Two M4 button-head screws, 36 mm apart and with heads 7.6 mm wide, pass through a 10 mm ABS hood wall and hold a gas spring's bracket on its inner face. This piece lies under the heads on the outer face, in sight and within reach of hands, and keeps them from sinking into the plastic. The spring pushes with 140 N along the line of the screws, 10 mm off the wall. It may stand at most 5 mm proud with the heads. There are two on each instrument, 300 a year.

The spring's offset gives 140 x 10 = 1,400 N mm, which adds 1,400/36 = 39 N to one screw's clamping force. That is little, but a bare head rests on only 29 mm² of ABS, which creeps. One plate under both heads offers about 650 mm².

I cut it by laser from 1.5 mm aluminium, 14 mm wide and 52 mm long with fully round ends, so it has no corner to catch a sleeve. With the 2.2 mm heads it stands 3.7 mm proud. The two holes are 4.5 mm, for M4 with clearance. It is tumbled, since hands touch its edges, and then powder coated black.

The model, in CadQuery:

```python
"""Strut cap."""

import cadquery as cq

CLEARANCE = {2: 2.4, 2.5: 2.9, 3: 3.4, 4: 4.5, 5: 5.5}

SKIN = 1.5
STRUT_PLATE = (52, 14)
STRUT_PITCH = 36


def strut_plate(t, hole):
    return (
        cq.Workplane("XY")
        .slot2D(STRUT_PLATE[0], STRUT_PLATE[1], 90)
        .extrude(t)
        .faces(">Z")
        .workplane(origin=(0, 0, t))
        .pushPoints([(0, -STRUT_PITCH / 2), (0, STRUT_PITCH / 2)])
        .hole(hole)
    )


result = strut_plate(SKIN, CLEARANCE[4])
```
